- Background: a tracked robot runs on rollers held in pairs between two plates. One axle design has to serve both as the pair's pivot and as the axle of each roller. 2,400 a year. Sizes are from the axle's middle, alike at both ends; mm.
- Plates: inner faces at ±58, 4 thick, holes 6.2, aluminium 6061-T6. The axle also holds them apart.
- Nuts: M6 lock nuts, 7 high, outside the plates, tightened to 3 N m.
- As pivot: it turns in plastic bushes of 10 bore, from ±39 to ±57.5.
- As roller axle: two ball bearings 8 × 16 × 5 between ±49.7 and ±54.7, then loose 3 mm spacers of 8.2 bore. The bearings must keep their end float.
- Load: up to 245 N across the middle, shared by both ends.
- Constantly wet and gritty, never greased.

Both jobs fit one stepped shaft, symmetrical, so it can't go in the wrong way round. Free-cutting 303 suits 2,400 turned pieces a year and stands the wet.

The middle is 9.96 mm, ground centreless to run in the bushes. It ends at ±49.2, half a millimetre short of the bearings, so its shoulder never loads their balls. About 10 mm of each bush still bears on it.

From there to ±58 the axle is 8 mm for bearings and spacers. The step down to 6 mm at ±58 is what the plates are clamped against: the nuts tighten on metal, the gap stays at 116 mm, and the bearings keep their float. The M6 ends run to ±71, 2 mm past the nuts. At 3 N m a nut pulls with about 2.5 kN, and the shoulder's ring, 7.6 over 6.2 mm, presses on the plate with 165 MPa. The plates yield at about 275 MPa, so the 8 N m usual for M6 would sink the shoulders into them.

As pivot, each end carries 122 N at 10.8 mm from the 8 mm section's root, which gives 26 MPa.

The model, in build123d:

```python
"""Bogie axle."""

from build123d import *

B688 = (8, 16, 5)
TRACK_WIDTH = 110
LEAD_IN = 0.5
END_FLOAT = 0.3  # at each of a pair of bearings, so that no nut or shoulder loads their balls
BOGIE_GAP, AXLE_D, AXLE_THREAD = 116, 10, 13


def outline(*points):
    """A polygon; a third number rounds that corner."""
    with BuildSketch() as sketch:
        Polygon(*[p[:2] for p in points], align=None)
        for x, y, radius in (p for p in points if len(p) > 2):
            fillet(sketch.vertices().sort_by_distance((x, y, 0))[0], radius)
    return sketch.sketch


def turn(profile):
    """Revolves (radius, z) about Z."""
    with BuildSketch(Plane.XZ) as sketch:
        add(outline(*profile))
    revolve(sketch.sketch, Axis.Z)


def both_ends(half):
    """A turned profile that is alike at both ends."""
    return [*[(r, -z) for r, z in reversed(half)], *half]


def chamfered(d, z, way, size=LEAD_IN):
    """The lead-in at the end z of a diameter; way is +1 at an upper end."""
    return [(d / 2, z - way * size), (d / 2 - size, z)][::way]


ROLLER_FLOOR = TRACK_WIDTH / 2 - B688[2] - END_FLOAT
BEARING_STOP = ROLLER_FLOOR - 0.5  # the shoulders stand clear of the inner rings
BOGIE_AXLE = both_ends([*chamfered(AXLE_D - 0.04, BEARING_STOP, 1, 0.3), (B688[0] / 2, BEARING_STOP), *chamfered(B688[0], BOGIE_GAP / 2, 1, 0.2),
                        (3, BOGIE_GAP / 2), *chamfered(6, BOGIE_GAP / 2 + AXLE_THREAD, 1, 0.8)])


def shaft(profile):
    turn([(0, profile[0][1]), *profile, (0, profile[-1][1])])


with BuildPart() as axle:
    shaft(BOGIE_AXLE)

result = axle.part
```
